- Job: closes the right flank of a 10 t transfer cart under the deck's edge, and lets the battery bay's air out.
- Datum: cart centre line x = 0, middle of the cart y = 0, underside of the deck z = 0.
- Deck edge at x = 1,050. Outer face of the girder at x = 975. Inner faces of the end plates at y = ±1,890.
- Two lifting lugs meet it from below at z = -165.
- Seven steel air pipes, 48.3 outside, run along x at z = -34 and y = 0, ±90, ±180, ±270. They end at x = 1,050 and must stay open.
- Load: the rim of a 5 t block on the overhanging deck, about 3 kN over 1.2 m, plus knocks in the workshop.
- It becomes part of a welded, painted steel frame.
- 60 a year.

The band has to bridge 75 mm from girder to deck edge over 3,780 mm, and give the deck, girder and lugs something to weld to. A flat strip would need brackets for that. A cold-formed channel of 165 x 75 x 6 in S235 does it in one piece: its back is the visible flank, its upper flange lies under the deck and its lower one meets the lugs. 165 x 75 is no stock size, so it is folded to order from 6 mm plate, on a press brake that takes the full 3,780.

Seven holes of 49 are drilled through the back. Holes of 48.5 would be too tight: ordinary welded pipe of 48.3 may measure up to 48.8, which is 0.3 too much for them. At 49 even the thickest pipe has 0.2 to spare, so the pipes slide through and are welded flush. The holes in the battery bearer that hold the pipes' inner ends need the same 49, which is asked of the bearer's designer. At z = -34 the upper rim of a 49 hole lies 9.5 below the deck, which is 3.5 below the inside of the 6 mm flange but not clear of the bend. The model's corners are square; a real fold has an inside radius of about 8, so the back is flat only from 14 below the deck and the rim reaches 4.5 into the bend. The outer face falls back by 0.7 there, which the weld fills, but the holes must be drilled after folding, or they are pulled out of round. The pitch of 90 leaves 41 of steel between holes.

The model, in FreeCAD:

```python
"""Vent band. The right band, where the battery's air pipes end.

The origin lies on the outer face at half height, which is x = 1,050, z = -82.5 from the brief's datum.
Here x runs up, y inward to the girder, and z along the cart toward the brief's -y.
"""

import FreeCAD as App
import Part
from FreeCAD import Vector

LENGTH = 3800
HEIGHT = 540
PLATE = 10  # deck, end plates and ribs
UNDER = HEIGHT - PLATE  # underside of the deck
INSIDE = LENGTH / 2 - PLATE  # inner face of an end plate
BAND_H, BAND_W, BAND_WALL = 165, 75, 6
BAND_Z = UNDER - BAND_H
AIR_PIPES = 7
AIR_PITCH = 90
AIR_Z = 496
AIR_HOLE = 49  # welded pipe of 48.3 may measure up to 48.8
AIR_Y = [(k - (AIR_PIPES - 1) / 2) * AIR_PITCH for k in range(AIR_PIPES)]


def outline(points, z=0):
    """A face bounded by straight lines."""
    corners = [Vector(x, y, z) for x, y in points]
    return Part.Face(Part.makePolygon(corners + corners[:1]))


def mirrored(points):
    """A whole outline from its right half."""
    return points + [(-x, y) for x, y in reversed(points)]


def channel(height, width, wall, z=0):
    """A channel's section about its back, flanges toward +y."""
    return outline(mirrored([(height / 2, 0), (height / 2, width), (height / 2 - wall, width), (height / 2 - wall, wall)]), z)


def make_side_band():
    return channel(BAND_H, BAND_W, BAND_WALL, -INSIDE).extrude(Vector(0, 0, 2 * INSIDE))


BAND_VENTS = [Vector(AIR_Z - BAND_Z - BAND_H / 2, 0, y) for y in AIR_Y]

band = make_side_band()
holes = [Part.makeCylinder(AIR_HOLE / 2, BAND_WALL + 2, at - Vector(0, 1, 0), Vector(0, 1, 0)) for at in BAND_VENTS]

result = band.cut(holes)
Part.show(result)
```
